- Keeps four batteries from shifting lengthwise in a robot's hull, at either end of the block that they form.
- The batteries weigh 88 kg together. Their moulded cases vary in length.
- At each end a steady post, 40 mm wide and 210 high, faces the block across a nominal gap of 4 mm. The seam between two batteries lies on the post's middle; their edges are rounded to 6 mm.
- The batteries stand 2 mm above the post's foot and are 212 high.
- They are lowered in from above after the pad is in place.
- On a 35° slope the block leans on one post with about 500 N.
- 60 pieces a year.

The gap varies with the batteries, so the pad has to be springy and thicker than the gap. I cut it from 6 mm foam sheet: in the nominal 4 mm it is squeezed by a third, and it follows the cases either way.

It is 40 wide, the full width of the post, so that it bears on both batteries beside their seam. It is 120 long. Allowing 12 mm for the rounded edges, 28 × 120 mm carries the slope's 500 N at 0.15 MPa; how far the foam gives under that is to be tested.

The pad is bonded to the post, because the batteries slide down past it. Its corners are rounded to 3 mm. A knife die or a plotter cuts this outline, and nothing else needs forming.

CAD program (build123d, mm):

```python
"""Post pad."""

import math
from build123d import *

Z = Vector(0, 0, 1)
BATTERY_PAD = 6


def outline(corners):
    """A face through corners (x, y), or (x, y, radius) where they are rounded."""
    ends, edges = [], []
    for before, corner, after in zip([corners[-1], *corners], corners, [*corners[1:], corners[0]]):
        point = Vector(*corner[:2])
        if len(corner) == 2:
            ends.append((point, point))
            continue
        a, b = ((Vector(*other[:2]) - point).normalized() for other in (before, after))
        half = math.acos(a.dot(b)) / 2
        reach = corner[2] / math.tan(half)
        crown = point + (a + b).normalized() * corner[2] * (1 / math.sin(half) - 1)
        ends.append((point + a * reach, point + b * reach))
        edges.append(Edge.make_three_point_arc(ends[-1][0], crown, ends[-1][1]))
    edges += [Edge.make_line(a[1], b[0]) for a, b in zip(ends, [*ends[1:], ends[0]]) if (a[1] - b[0]).length > 1e-6]
    face = Face(Wire(edges))
    return face if face.normal_at().Z > 0 else -face


def window(x0, x1, y0, y1, radius=0):
    return outline([(x, y, radius)[: 3 if radius else 2] for x, y in ((x0, y0), (x1, y0), (x1, y1), (x0, y1))])


def pad(face, z0, z1, mode=Mode.ADD):
    extrude(face.moved(Location((0, 0, z0))), z1 - z0, Z, mode=mode)


with BuildPart() as part:
    pad(window(-20, 20, -60, 60, 3), -BATTERY_PAD, 0)

result = part.part
```
